A drive wheel's tread wears out long before its gearing, so tread and gearing need a separable steel ring between them.

- Datum: the wheel's mid-plane.
- Inside: a hub 143.09 mm in diameter, reaching 32 mm each side. At one end it has a collar 148 mm in diameter and 3 mm wide.
- Outside: a moulded tread, 200 mm in diameter and 70 mm wide, that must not creep or peel when the wheel is turned on the spot.
- Load 14.7 kN standing; torque up to 165 N m.
- A dealer takes the ring off and fits a new one with a press, leaving the hub's bearings and seals in place.
- Dry to damp indoor floors. Yearly need: 600, plus spares.

The ring is turned from S355 tube, which wastes little metal on a part that is mostly hole. It is 163 mm outside and 143 mm inside, so the hub's 143.09 mm gives a 0.09 mm press fit. That fit carries the torque without a key, and a press undoes it. A 1 mm chamfer in the bore starts the ring straight on the hub.

At one end the bore opens to 149 mm for 6 mm. The hub's collar lies in this recess and sets the ring's position along the axle, and the full 70 mm width still backs the tread. The wall is 10 mm, and 7 mm at the recess.

Five grooves, 4 mm wide and 1.5 mm deep at 12 mm pitch, key the tread against sideways scrubbing. The outside is left bare of zinc, then blasted and primed, because the tread is bonded there.

The model, in FreeCAD:

```python
"""Rim. Its outside is left bare of zinc, and is grit blasted and primed for the tread."""

import math
import FreeCAD as App
import Part
from FreeCAD import Vector

EDGE, LEAD_IN = 0.5, 1  # chamfers
WHEEL_W = 70
RIM_OD = 163
RIM_BORE = 143
RIM_GROOVES, RIM_GROOVE_W, RIM_GROOVE_DEEP = range(-24, 25, 12), 4, 1.5  # they key the tread
HUB_END = 32
HUB_LIP_D = 148
HUB_LIP_W = 3


def chamfered(profile):
    """A turned outline of (diameter, z) corners; a third number chamfers that corner."""
    out = []
    for k, (d, z, *size) in enumerate(profile):
        for other in (profile[k - 1], profile[(k + 1) % len(profile)]) if size else ():
            part = size[0] / math.hypot((other[0] - d) / 2, other[1] - z)
            out.append((d + (other[0] - d) * part, z + (other[1] - z) * part))
        out += [] if size else [(d, z)]
    return out


def half_section(profile):
    points = [Vector(d / 2, 0, z) for d, z in chamfered(profile)]
    return Part.Face(Part.makePolygon(points + points[:1]))


def turned(profile):
    return half_section(profile).revolve(Vector(0, 0, 0), Vector(0, 0, 1), 360)


HALF = WHEEL_W / 2
HUB_STOP = HUB_END - HUB_LIP_W
RIM = [(RIM_BORE, -HALF, LEAD_IN), (RIM_OD, -HALF), (RIM_OD, HALF), (HUB_LIP_D + 1, HALF, EDGE), (HUB_LIP_D + 1, HUB_STOP), (RIM_BORE, HUB_STOP, LEAD_IN)]


def rim_grooves():
    return [
        tube(RIM_OD - 2 * RIM_GROOVE_DEEP, RIM_OD + 1, z - RIM_GROOVE_W / 2, z + RIM_GROOVE_W / 2)
        for z in RIM_GROOVES
    ]


def tube(bore, outside, low, high):
    return turned([(bore, low), (outside, low), (outside, high), (bore, high)])


rim = turned(RIM)
for groove in rim_grooves():
    rim = rim.cut(groove)

result = rim
Part.show(result)
```
